- Right upper leg skin of a standing robot figure; 60 needed a year, in forms that owners may alter.
- Origin: centre of the leg tube at the knee shell's level top. Sizes in mm.
- The tube, Ø40, leans 8°, toward 40° behind inboard, and carries all loads. An M4 thread waits in its surface at height 86, on its leaning side.
- The knee's top outline: about 41 inboard, 62 outboard, 50 front and back; peg Ø5 x 5, 29 ahead.
- The pelvis ring's face crosses the tube's axis at height 218. It is tipped 51.5° from level, higher outboard, and about 150 across.
- Under load the frame moves the pelvis against the leg by up to 1.
- Three 4 mm leads with plugs pass about 30 behind the axis.
- Indoors, painted, touched by guests.

The pelvis moves and the knee doesn't, which decides the two ends.

Below, the thigh stands on the knee with a level face, and a hole for the peg keeps it from turning. Above, it is cut along the ring's slant but 1 mm short, so the laden frame can't grind painted edges together. It has no peg there.

It is printed in resin with a 2.5 mm wall, since a tapering, slant-cut sleeve changes with the owner. Both ends have a bulkhead and a 2.7 mm collar round the tube. The bore clears the tube by 0.3 mm a side and fits it only at the screw's boss, so it slides on from above and still sits firm.

The M4 screw's hole is 2 mm longer along the tube, to let the thigh rest on the knee first. Its head is sunk, on a 5 mm floor. Behind the bore, a 22 x 11 slot passes the leads.

The part in FreeCAD (millimetres):

```python
"""Right thigh, drawn as the left one and mirrored.

The origin is on the floor under the figure's spine; the figure faces -y, z is up, and inboard is +x.
The brief's origin, on the tube at the knee's top, lies at (-135.7, -25.6, 664).
"""

import math
import FreeCAD as App
import Part
from FreeCAD import Vector

WALL = 2.5  # of the figure's shells
BOND = 0.15  # bond line between shells, rims and lenses
SWAY = 1  # between shells that the laden skeleton moves against each other
CLEAR = {3: 3.4, 4: 4.5, 5: 5.5, 6: 6.6, 8: 9}  # clearance holes, ISO 273 medium
BOSS_D = 13  # round an M4 screw or insert
BOSS_FLOOR = 5  # under a sunk head
TOP_Z, TOP_T = 160, 10
TOP_TOP = TOP_Z + TOP_T
LEG_D, LEG_WALL, LEG_PLAY = 40, 2, 0.3  # the leg's shells slide on with this play a side
LEG_LEAN, LEG_TURN = 8, 40  # a leg leans so far, toward so many degrees behind inboard: that brings the tray's middle inside the wheelbase
LEG_BACK = math.tan(math.radians(LEG_LEAN)) * math.sin(math.radians(LEG_TURN))  # for each mm of height
LEG_SCREWS = {"foot": 122, "shin": 300, "knee": 474, "thigh": 580}  # along the tube, on the side that it leans to
LEG_SLOT = 2  # the shells' holes are longer by this
LEG_X = 188  # at the foot flange
PLATE_T = 8
LEG_Z = TOP_TOP + PLATE_T
HIP_Z = 955
LEG_RISE = HIP_Z - PLATE_T - LEG_Z
SET_BACK = LEG_RISE * LEG_BACK
LEAD_Y = 31  # the harness runs this far behind a leg tube's axis
BOX = 30
LEG = tuple((*row, 2.2, 2.2) for row in (
    (320, 145, 217, -37, 43), (349, 143, 216, -36, 42), (390, 139, 214, -36, 44), (432, 132, 213, -38, 48), (474, 123, 213, -40, 56), (510, 116, 215, -42, 60),
    (549, 111, 213, -44, 57), (578, 110, 207, -45, 51), (603, 107, 201, -46, 47), (664, 95, 198, -50, 50), (700, 83, 198, -56, 56), (740, 71, 198, -62, 62),
    (780, 60, 197, -67, 68), (819, 50, 192, -70, 71), (859, 44, 182, -69, 71), (897, 41, 169, -66, 69), (943, 40, 146, -60, 64)))
LEG_SECTIONS = 34
KNEE_Z = 664
HIP_SLOPE = 51.5
HIP_CUT_Z = 872
LEG_TOP = LEG_Z + LEG_RISE
X, Y, Z = Vector(1, 0, 0), Vector(0, 1, 0), Vector(0, 0, 1)
KNEE_HIGH = App.Placement(Vector(0, 0, KNEE_Z), App.Rotation())
HIP_CUT = App.Placement(Vector(104, (HIP_CUT_Z - LEG_TOP) * LEG_BACK, HIP_CUT_Z), App.Rotation(Y, -HIP_SLOPE))
COLLAR_T, COLLAR_L, PEG_D, PEG_L, PEG_Y = 3, 14, 5, 5, -29
LEG_TUBE = (App.Placement(Vector(LEG_X, -SET_BACK, LEG_Z), App.Rotation(Z, -LEG_TURN))
            * App.Placement(Vector(0, 0, 0), App.Rotation(Y, -LEG_LEAN)))  # leans toward its own -x
LEG_AXIS = LEG_TUBE * App.Placement(Vector(0, 0, 0), App.Rotation(Z, LEG_TURN))  # up the left tube, with y to the back
LEG_HOLES = {name: App.Placement(Vector(-LEG_D / 2, 0, along), App.Rotation(Y, -90)) for name, along in LEG_SCREWS.items()}  # on a tube; z points out, x along it


def eased(rows, count):
    """Rows at even steps, on curves that pass through the given ones and never overshoot them."""
    steps = [math.hypot(b[0] - a[0], max(abs(v - u) for u, v in zip(a[1:5], b[1:5]))) for a, b in zip(rows, rows[1:])]
    rates = [[(v - u) / h for u, v in zip(a, b)] for a, b, h in zip(rows, rows[1:], steps)]
    slopes = [rates[0], *([2 * p * q / (p + q) if p * q > 0 else 0 for p, q in zip(a, b)] for a, b in zip(rates, rates[1:])), rates[-1]]
    out = []
    for i in range(count):
        s, k = i * sum(steps) / (count - 1), 0
        while k < len(steps) - 1 and s > steps[k]:
            s, k = s - steps[k], k + 1
        t, h = s / steps[k], steps[k]
        out.append([(1 + 2 * t) * (1 - t) ** 2 * a + t * (1 - t) ** 2 * h * p + t * t * (3 - 2 * t) * b + t * t * (t - 1) * h * q
                    for a, b, p, q in zip(rows[k], rows[k + 1], slopes[k], slopes[k + 1])])
    return out


def ring(z, x0, x1, y0, y1, front, back, count=20):
    """Points round one row, from the back."""
    points = []
    for k in range(count):
        angle = 2 * math.pi * (k + 0.5) / count
        u, v = -math.sin(angle), math.cos(angle)
        full = back if v > 0 else front
        r = (abs(u) ** full + abs(v) ** full) ** (-1 / full)
        points.append(Vector((x0 + x1 + r * u * (x1 - x0)) / 2, (y0 + y1 + r * v * (y1 - y0)) / 2, z))
    return points


def raked(point):
    """Lays a skin's rows along the leg."""
    return point + Vector(0, min(point.z - LEG_TOP, 0) * LEG_BACK, 0)


def skin(rows, inset=0):
    """A smooth solid lofted through rows; with an inset, the room that a wall of that thickness leaves in it."""
    count = LEG_SECTIONS
    rings, sections = [[raked(p) for p in ring(*row)] for row in eased(rows, count)], []
    for i, points in enumerate(rings):
        below, above = rings[max(i - 1, 0)], rings[min(i + 1, count - 1)]
        moved = [p - (points[(j + 1) % len(points)] - points[j - 1]).cross(above[j] - below[j]).normalize() * inset for j, p in enumerate(points)]
        if i in (0, count - 1):  # the ends stay flat
            axis = (points[5] - points[0]).cross(points[10] - points[0]).normalize()
            level = sum(p.dot(axis) for p in moved) / len(moved)
            moved = [p + axis * (level - p.dot(axis)) for p in moved]
        curve = Part.BSplineCurve()
        curve.interpolate(Points=moved, PeriodicFlag=True, Parameters=[float(k) for k in range(len(moved) + 1)])
        sections.append(Part.Wire([curve.toShape()]))
    return Part.makeLoft(sections, True, False, False, 8)


LEG_L = LEG_RISE / math.cos(math.radians(LEG_LEAN))


def offset(plane, distance):
    """A plane moved along its normal."""
    return plane * App.Placement(Vector(0, 0, distance), App.Rotation())


def half_space(plane, way):
    """All that lies above a plane (way 1) or below it (way -1)."""
    size = 1000
    box = Part.makeBox(2 * size, 2 * size, size, Vector(-size, -size, 0 if way > 0 else -size))
    return box.transformed(plane.toMatrix())


def slot_prism(length, d, height):
    """A slot along x, length between its centres, extruded up from the origin."""
    c, r = length / 2, d / 2
    outline = [
        Part.LineSegment(Vector(-c, -r, 0), Vector(c, -r, 0)),
        Part.Arc(Vector(c, -r, 0), Vector(c + r, 0, 0), Vector(c, r, 0)),
        Part.LineSegment(Vector(c, r, 0), Vector(-c, r, 0)),
        Part.Arc(Vector(-c, r, 0), Vector(-c - r, 0, 0), Vector(-c, -r, 0)),
    ]
    return Part.Face(Part.Wire([g.toShape() for g in outline])).extrude(Vector(0, 0, height))


def on_leg(plane, y=0):
    """Where a line along the left leg tube, y behind it, meets a plane; z runs up the tube."""
    start, up = LEG_AXIS.multVec(Vector(0, y, 0)), LEG_AXIS.Rotation.multVec(Z)
    normal = plane.Rotation.multVec(Z)
    along = (plane.Base - start).dot(normal) / up.dot(normal)
    return App.Placement(start + up * along, LEG_AXIS.Rotation)


def leg_slot(name, d, start, end=LEG_D + BOX):
    """Round the screw of a piece of the leg, from start to end outside the tube, and drawn out along the tube."""
    place = offset(LEG_TUBE * LEG_HOLES[name], start)
    return slot_prism(LEG_SLOT, d, end - start).transformed(place.toMatrix())


def leg_room(name, rows, low, high):
    """The hollow of a piece of the leg: it leaves a boss for the screw, and at each cut a bulkhead with a collar for the tube."""
    room = skin(rows, WALL)
    for cut, way in ((low, 1), (high, -1)):
        room = room.common(half_space(offset(cut, way * WALL), way))
        slant = LEG_D / 2 * math.tan(cut.Rotation.multVec(Z).getAngle(LEG_AXIS.Rotation.multVec(Z)))
        reach = COLLAR_L + slant
        collar = Part.makeCylinder(LEG_D / 2 + COLLAR_T, 2 * reach, Vector(0, 0, -reach))
        room = room.cut(collar.transformed(on_leg(cut).toMatrix()))
    return room.cut(leg_slot(name, BOSS_D, -LEG_WALL))


def leg_bore(name):
    """For the tube, on which only the screw's boss bears; behind it for the harness; and for the screw."""
    bore = Part.makeCylinder(LEG_D / 2 + LEG_PLAY, LEG_L + BOX).transformed(LEG_AXIS.toMatrix())
    bore = bore.cut(leg_slot(name, BOSS_D - 1, -LEG_WALL))
    tube = Part.makeCylinder(LEG_D / 2, LEG_L).transformed(LEG_AXIS.toMatrix())
    lead_place = LEG_AXIS * App.Placement(Vector(5, LEAD_Y - 1, 0), App.Rotation())
    lead = slot_prism(22 - 11, 11, LEG_L + BOX).transformed(lead_place.toMatrix())
    return bore.multiFuse([tube, lead, leg_slot(name, CLEAR[4], -LEG_WALL, BOSS_FLOOR), leg_slot(name, 8, BOSS_FLOOR)])


def peg(cut, play):
    """Clocks a piece of the leg to the one above."""
    length = PEG_L + WALL - 0.5 + 4 * play
    pin = Part.makeCylinder(PEG_D / 2 + play, length, Vector(0, 0, PEG_L + 2 * play - length))
    return pin.transformed(on_leg(cut, PEG_Y).toMatrix())


def make_left_thigh():
    hip = offset(HIP_CUT, -SWAY)
    thigh = skin(LEG)
    thigh = thigh.common(half_space(KNEE_HIGH, 1))
    thigh = thigh.common(half_space(hip, -1))
    thigh = thigh.cut(leg_room("thigh", LEG, KNEE_HIGH, hip))
    thigh = thigh.cut(leg_bore("thigh"))
    thigh = thigh.cut(peg(KNEE_HIGH, BOND))
    return thigh.removeSplitter()


left = make_left_thigh()

result = left.mirror(Vector(0, 0, 0), X)
Part.show(result)
```
